This housing carries the vertical spindle of a robot's camera in two ball bearings, 12 × 18 × 4 mm, preloaded against each other with about 15 N. Heights count from the 41 mm disc it stands on, which has a centring pilot 21.95 mm across and 0.8 mm high and passes four M2 screws on a 23 mm square, with heads 3.8 mm across. The spindle's shoulder rests on the upper bearing at 15 mm, and its 17 mm flange turns from 15.4 mm up; below the bearings turn a servo horn 11 mm across and, between 4.3 and 5.3 mm, a circlip that sweeps 18 mm. Under them the servo's fixed collar stands up through the disc to 2.3 mm, and reaches 9.4 mm from the axis on one side. The camera and its fork weigh 60 g, use is indoors, and 500 are made a year.

Two bearing seats must line up with each other and with the pilot, so I mill the housing from solid 6061 and bore the seats. At 500 a year that needs no casting tool.

The bearings sit on either side of a ledge 1 mm thick, bored to 16.4 mm so that it touches only their outer rings. Together they take the top 9 mm. The 6 mm below is a 20 mm hollow, which clears the circlip's 18 mm sweep by 1 mm all round and the servo's collar by 0.6 mm. The seats are 17.99 mm, a light press. A 22 mm recess at the foot fits over the pilot.

The total height of 15 mm leaves 0.4 mm under the turning flange. The top is an octagon, 20.4 mm across flats, with 1.2 mm of wall round the upper bearing.

The flange is 3 mm thick, with a rounded ear at each screw and the tower scalloped above it, so that heads and key go straight down. Counterbores sink the heads by 1.8 mm.

The part in build123d (millimetres):

```python
"""Pedestal."""

from build123d import *

LEAD_IN = 0.3
CLEAR = {1.6: 1.8, 2: 2.2, 2.5: 2.7, 3: 3.2}  # clearance hole by thread
TURRET_SCREWS = 23
DISC_PILOT = (22, 0.8)
FLANGE_W, FLANGE_T, FLANGE_EDGE, FLANGE_CORNER, EAR_D, EAR_SINK_D, EAR_SINK = 26, 3, 0.5, 2.1, 7.2, 4.3, 1.8
TOWER_W, TOWER_H, SCALLOP_R = 23.6, 13.2, 4.2  # its walls stand upright for the end mill
PANEL_W, PANEL_FACE, PANEL_CORNER, PANEL_H, PANEL_EDGE = 11, 11.2, 2.1, 12, 0.6
CROWN_AF, PEDESTAL_H = 20.4, 15
PAN_BEARING = (12, 18, 4)
PAN_SEAT, LEDGE_D, LEDGE_T, HOLLOW_D = PAN_BEARING[1] - 0.01, 16.4, 1, 20  # N7
BEARING_STACK = 2 * PAN_BEARING[2] + LEDGE_T
HOLLOW_H = PEDESTAL_H - BEARING_STACK


def square(side):
    return [(x * side / 2, y * side / 2) for y in (1, -1) for x in (-1, 1)]


def flange_outline():
    with BuildSketch() as outline:
        Rectangle(FLANGE_W, FLANGE_W)
        with Locations(*square(TURRET_SCREWS)):
            Circle(EAR_D / 2)
        fillet([corner for corner in outline.vertices() if abs(max(abs(corner.X), abs(corner.Y)) - FLANGE_W / 2) < 0.01], FLANGE_CORNER)
    return outline.sketch


def tower_outline():
    with BuildSketch() as outline:
        Rectangle(TOWER_W, TOWER_W)
        with Locations(*square(TURRET_SCREWS)):
            Circle(SCALLOP_R, mode=Mode.SUBTRACT)
    return outline.sketch


def crown_outline():
    with BuildSketch() as outline:
        RegularPolygon(CROWN_AF / 2, 8, major_radius=False, rotation=22.5)
    return outline.sketch


def panels(face):
    """The hollows between the buttresses, in to that distance from the axis."""
    more = PANEL_FACE - face
    with BuildSketch() as hollows:
        with PolarLocations(PANEL_FACE + PANEL_CORNER + 0.5, 4):
            RectangleRounded(2 * (PANEL_CORNER + more) + 1, PANEL_W + 2 * more, PANEL_CORNER + more)
    return hollows.sketch


flange, tower, crown, sides, ledges = flange_outline(), tower_outline(), crown_outline(), panels(PANEL_FACE), panels(CROWN_AF / 2)
with BuildPart() as upper:
    extrude(Pos(0, 0, FLANGE_T) * tower, amount=TOWER_H - FLANGE_T, dir=(0, 0, 1))
    extrude(sides, amount=PANEL_H, dir=(0, 0, 1), mode=Mode.SUBTRACT)
    extrude(Pos(0, 0, PANEL_H - PANEL_EDGE) * sides, amount=PANEL_EDGE, dir=(0, 0, 1), taper=-45, mode=Mode.SUBTRACT)
    extrude(Pos(0, 0, PANEL_H) * ledges, amount=TOWER_H - PANEL_H, dir=(0, 0, 1), mode=Mode.SUBTRACT)
    extrude(Pos(0, 0, TOWER_H) * crown, amount=PEDESTAL_H - TOWER_H, dir=(0, 0, 1))
with BuildPart() as pedestal:
    extrude(flange, amount=FLANGE_T, dir=(0, 0, 1))
    chamfer(pedestal.faces().sort_by(Axis.Z)[-1].edges(), FLANGE_EDGE)
    add(upper.part)
    Hole(LEDGE_D / 2)
    with Locations(Plane.XY.rotated((180, 0, 0))):
        CounterBoreHole(HOLLOW_D / 2, DISC_PILOT[0] / 2, DISC_PILOT[1] + 0.2, HOLLOW_H)
    with Locations(Pos(0, 0, PEDESTAL_H), Pos(0, 0, HOLLOW_H) * Rot(180, 0, 0)):
        CounterSinkHole(PAN_SEAT / 2, PAN_SEAT / 2 + LEAD_IN, PAN_BEARING[2], 90)
    with Locations(*[(x, y, FLANGE_T) for x, y in square(TURRET_SCREWS)]):
        CounterBoreHole(CLEAR[2] / 2, EAR_SINK_D / 2, EAR_SINK, FLANGE_T)

result = pedestal.part
```
